- Closes one side of a push cart that carries a robot arm and its control box, and keeps hands out.
- The opening between two posts and two rails is 1060 mm wide and 980 mm high.
- Each of the four members has a slot facing the opening, lined with a plastic channel. The channel's sprung lips stand 1.5 mm apart at rest, and its floor is 12.3 mm behind the opening's edge.
- The panel goes in with its four channels on, sliding down between the posts.
- No load but its own weight and knocks from people and trolleys. The cart is pushed by hand, so mass counts.
- Indoor workshop, some splashes.
- 12,000 a year.

The panel has to stay in its channels on all four sides, yet not jam between their floors. I let it reach 11 mm into each slot, which makes it 1082 x 1002 mm and leaves 1.3 mm to each floor for cutting errors and a frame that is slightly out of square.

At 2 mm thick it spreads the 1.5 mm lips by half a millimetre, so they hold it without rattling. In 5052 aluminium it weighs 1082 x 1002 x 2 mm³ x 2.68 g/cm³ = 5.8 kg. Steel of the same thickness would weigh 17 kg, too much on a cart that is pushed by hand.

It is laser cut from flat sheet and painted. There are no holes or folds, since the slots do all the holding. The corners are rounded to 3 mm so that they don't cut the fitter or catch in the channels.

The part in CadQuery (millimetres):

```python
"""Side panel."""

import cadquery as cq

CART, CART_HIGH, PROFILE = 1150, 1400, 45
RAIL = CART - 2 * PROFILE
RAIL_GAP = 20
UNDER_RAILS = 265
TOP_RAIL_Z = CART_HIGH - PROFILE / 2
PANEL_RAIL_Z = TOP_RAIL_Z - PROFILE - RAIL_GAP
LOW_RAIL_Z = UNDER_RAILS + PROFILE / 2
PANEL_THICK = 2
PANEL_IN = 11
OPENING = PANEL_RAIL_Z - LOW_RAIL_Z - PROFILE
PANEL = RAIL + 2 * PANEL_IN, OPENING + 2 * PANEL_IN

result = (
    cq.Workplane("XY")
    .rect(*PANEL)
    .extrude(PANEL_THICK)
    .edges("|Z")
    .fillet(3)
)
```
